We need the front body of a 36 mm gear motor, 50,000 a year. It carries the output bearing and gears and bolts to the user's plate. Distances run rearward from the mounting face.

- Plate: 22 mm centring hole right through, engaged over 1.6 mm, and four M3 screws on a 28 mm circle at 45°, entering 4 mm.
- Bronze bush: 12 mm diameter, from −1.6 to 6.4, with a front flange 16 × 2 mm.
- Turning carrier: 11 mm hub from 6.8, then 26 mm diameter from 7.8 to 10.3.
- Ring gear: 32.06 mm over its knurl, from 10.3 to 20.5.
- Loose rings: 11 mm shim from 6.4 to 6.7, and 32 mm thrust washer from 20.65 to 20.9.
- Motor adapter: 32.35 mm spigot from 20.9 to 25, key 3 × 1.5 mm at 0°, and pilot holes for four radial 2 mm countersunk screws at 22.8, at 45°.

Users' clamps fix the outside at 36 mm. Stall reaction is 4.5 N m. The shaft takes 45 N sideways at −10. Dry indoor use, greased inside.

Bosses, pilot and several bores on one axis, 50,000 times a year, suit a zinc die casting. Hot-chamber zinc fills the gussets, which are 0.9 mm wide at the front. The pilot, seats, end faces, threads and screw holes are then machined.

The bush seat and the 32 mm ring seat are turned, since they set how the gears run. The ring stops on a shoulder left by the 28.6 mm carrier pocket. Behind it the bore opens to 32.4 mm for the spigot.

Each boss keeps about 1.9 mm of zinc round its M3 thread. The threads are 5 mm deep and blind, so grease stays in. Eight gussets tie the hub to the barrel between the bosses.

The hub would be over 5 mm thick round the bush and could shrink into pores. Four curved slots, 2.4 mm wide, core it out from the rear and leave 1.7 mm round the bush. The barrel has 0.5° of draft and the nose 1°.

The part in CadQuery (millimetres):

```python
"""Housing."""

import cadquery as cq
from math import atan2, cos, degrees, hypot, radians, sin, tan

HOUSING_D, HOUSING_L = 36, 25
BARREL_DRAFT, NOSE_DRAFT = 0.5, 1
PILOT_D, PILOT_H = 22, 1.6  # output face of 36 mm planetary gearboxes: pilot 22, four M3 on PCD 28
HUB_D = 22.6
BOSS_W, BOSS_H = 7, 6.4
BOSS_ANGLES = (45, 135, 225, 315)
MOUNT_PCD, MOUNT_THREAD, MOUNT_DRILL = 28, 3, 2.5
MOUNT_THREAD_L, MOUNT_DRILL_L = 5, 6
GUSSET_ANGLES = [boss + step for boss in BOSS_ANGLES for step in (30, 60)]
GUSSET_R, GUSSET_AT, GUSSET_TOP, GUSSET_ROOT = 17.2, 1, 0.9, 1.4
FRONT_WALL, POCKET_D, MOUTH_D, RECESS_D, RING_LEAD = 1.1, 28.6, 32.4, 16.2, 0.6
CORING_R, CORING_W, CORING_ARC, CORING_L = 8.9, 2.4, 58, 5.8  # cores out the hub behind the bosses
KEY_W, KEY_H, KEY_PLAY = 3, 1.5, 0.1  # clocks the adapter, on +x (0°)
LEAD_IN, BLEND = 0.3, 0.3
CASE_SCREW_AT = 22.8
CASE_SCREW_HOLE = 2.2
CASE_SCREW_SINK = 3.7
BUSH_D = 12
BUSH_L = 8
BUSH_FLANGE_T = 2
SHIM_T = 0.3
END_FLOAT = 0.1
RING_D = 32
STAGE_GAP = 0.05  # three gaps of this size and the thrust washer part the ring gear from the adapter's spigot
OUTPUT_CARRIER_T = 2.5
CARRIER_HUB_L = 1
THRUST_T = 0.25
SPIGOT_D = 32.35
SPIGOT_L = 4.1
BUSH_END_AT = BUSH_L - PILOT_H
SEAT_AT = BUSH_END_AT + SHIM_T + END_FLOAT
CARRIER_3_AT = SEAT_AT + CARRIER_HUB_L
RING_AT = CARRIER_3_AT + OUTPUT_CARRIER_T
THRUST_AT = HOUSING_L - SPIGOT_L - THRUST_T
RING_L = THRUST_AT - RING_AT - 3 * STAGE_GAP
KEY_AT = HOUSING_L - KEY_H - KEY_PLAY


def polar(radius, angle):
    return radius * cos(radians(angle)), radius * sin(radians(angle))


def slope(height, angle):
    return height * tan(radians(angle))


def turned(corners):
    """A solid of revolution about z through corners (radius, z)."""
    return cq.Workplane("XZ").polyline(corners).close().revolve()


def roots(nose):
    """The upright edges at which bosses and gussets meet the hub."""
    def on_hub(place):
        return abs(hypot(place.x, place.y) - HUB_D / 2 - slope(place.z, NOSE_DRAFT)) < 0.01
    return [edge for edge in nose.edges().vals() if all(on_hub(edge.positionAt(k)) for k in (0, 0.5, 1))
            and abs(edge.positionAt(0).z - edge.positionAt(1).z) > 1 and abs(edge.positionAt(0.5).y) > 1]


def housing_outside():
    """Barrel, hub, bosses and gussets as the die forms them."""
    barrel_r = HOUSING_D / 2 - slope(HOUSING_L - BOSS_H, BARREL_DRAFT)
    body = turned([(0, -PILOT_H), (HUB_D / 2 - slope(PILOT_H, NOSE_DRAFT), -PILOT_H), (HUB_D / 2 + slope(BOSS_H, NOSE_DRAFT), BOSS_H),
                   (HOUSING_D, BOSS_H), (HOUSING_D, HOUSING_L), (0, HOUSING_L)])
    bosses = (
        cq.Workplane("XY", origin=(0, 0, BOSS_H))
        .polarArray(HUB_D / 2, BOSS_ANGLES[0], 360, len(BOSS_ANGLES))
        .slot2D(MOUNT_PCD - HUB_D + BOSS_W, BOSS_W)
        .extrude(-BOSS_H, taper=NOSE_DRAFT)
    )
    body = body.union(bosses)
    inner = PILOT_D / 2 - 1
    gusset = (
        cq.Workplane("XY", origin=(inner, 0, GUSSET_AT))
        .rect(HUB_D / 2 - 0.1 - inner, GUSSET_TOP, centered=(False, True))
        .workplane(offset=BOSS_H - GUSSET_AT)
        .rect(GUSSET_R - inner, GUSSET_ROOT, centered=(False, True))
        .loft()
    )
    for angle in GUSSET_ANGLES:
        body = body.union(gusset.rotate((0, 0, 0), (0, 0, 1), angle))
    shoulder = body.edges(cq.selectors.BoxSelector(
        (-HOUSING_D / 2, -HOUSING_D / 2, BOSS_H - 0.1), (HOUSING_D / 2, HOUSING_D / 2, BOSS_H + 0.1), boundingbox=True))
    body = body.newObject(shoulder.vals() + roots(body)).fillet(BLEND)
    return body.intersect(turned([
        (0, -PILOT_H), (barrel_r - BLEND, -PILOT_H), (barrel_r - BLEND, BOSS_H - 0.1), (barrel_r, BOSS_H + BLEND),
        (HOUSING_D / 2, HOUSING_L), (0, HOUSING_L)]))


def arc_slot(radius, width, arc, z):
    """Outline of a round-ended slot along an arc, its middle on +x."""
    inner, outer, end = radius - width / 2, radius + width / 2, arc / 2
    tip_r, tip = hypot(radius, width / 2), end + degrees(atan2(width / 2, radius))
    return (
        cq.Workplane("XY", origin=(0, 0, z))
        .moveTo(*polar(outer, -end))
        .threePointArc((outer, 0), polar(outer, end))
        .threePointArc(polar(tip_r, tip), polar(inner, end))
        .threePointArc((inner, 0), polar(inner, -end))
        .threePointArc(polar(tip_r, -tip), polar(outer, -end))
        .close()
        .val()
    )


def coring():
    """The cored slot behind a boss, on +x."""
    top = BOSS_H + FRONT_WALL
    slot = cq.Solid.makeLoft([
        arc_slot(CORING_R, CORING_W, CORING_ARC, top),
        arc_slot(CORING_R, CORING_W - 2 * slope(CORING_L, 3), CORING_ARC, top - CORING_L)])
    return cq.Workplane(obj=slot).faces("<Z").edges().fillet(2 * BLEND)


def housing_pocket():
    """The cast pocket in which the output carrier turns."""
    floor = BOSS_H + FRONT_WALL
    return (
        cq.Workplane("XY", origin=(0, 0, RING_AT))
        .circle(POCKET_D / 2)
        .extrude(floor - RING_AT, taper=3)
        .faces("<Z").edges().fillet(0.8)
    )


housing = housing_outside()
# pilot
housing = housing.cut(turned([(PILOT_D / 2 - LEAD_IN, -PILOT_H), (HUB_D, -PILOT_H), (HUB_D, 0), (PILOT_D / 2, 0),
                              (PILOT_D / 2, LEAD_IN - PILOT_H)]))
# bush seat, carrier pocket, ring seat and mouth
flange_r, flange_z, ring_end = RECESS_D / 2, BUSH_FLANGE_T - PILOT_H, RING_AT + RING_L
housing = housing.cut(turned([
    (0, -PILOT_H), (flange_r, -PILOT_H), (flange_r, flange_z), (BUSH_D / 2 + LEAD_IN, flange_z), (BUSH_D / 2, flange_z + LEAD_IN),
    (BUSH_D / 2, RING_AT), (RING_D / 2, RING_AT), (RING_D / 2, ring_end - RING_LEAD), (MOUTH_D / 2, ring_end),
    (MOUTH_D / 2, HOUSING_L - LEAD_IN), (MOUTH_D / 2 + LEAD_IN, HOUSING_L), (0, HOUSING_L)]))
housing = housing.cut(housing_pocket())
# mounting threads
hole = turned([(0, 0), (MOUNT_THREAD / 2, 0), (MOUNT_THREAD / 2, MOUNT_THREAD_L), (MOUNT_DRILL / 2, MOUNT_THREAD_L),
               (MOUNT_DRILL / 2, MOUNT_DRILL_L), (0, MOUNT_DRILL_L + 0.3 * MOUNT_DRILL)])
for angle in BOSS_ANGLES:
    housing = housing.cut(hole.translate((*polar(MOUNT_PCD / 2, angle), 0)))
# countersunk holes of the case screws
for angle in BOSS_ANGLES:
    seat = cq.Plane(origin=(*polar(HOUSING_D / 2, angle), CASE_SCREW_AT), xDir=(0, 0, 1), normal=(*polar(1, angle), 0))
    housing = housing.copyWorkplane(cq.Workplane(seat)).cskHole(CASE_SCREW_HOLE, CASE_SCREW_SINK, 90, 3)
key = cq.Workplane("XY", origin=(SPIGOT_D / 2 - 1, 0, KEY_AT)).box(
    4, KEY_W + KEY_PLAY, HOUSING_L - KEY_AT, centered=(False, True, False))
housing = housing.cut(key)
core = coring()
for angle in BOSS_ANGLES:
    housing = housing.cut(core.rotate((0, 0, 0), (0, 0, 1), angle))

result = housing
```
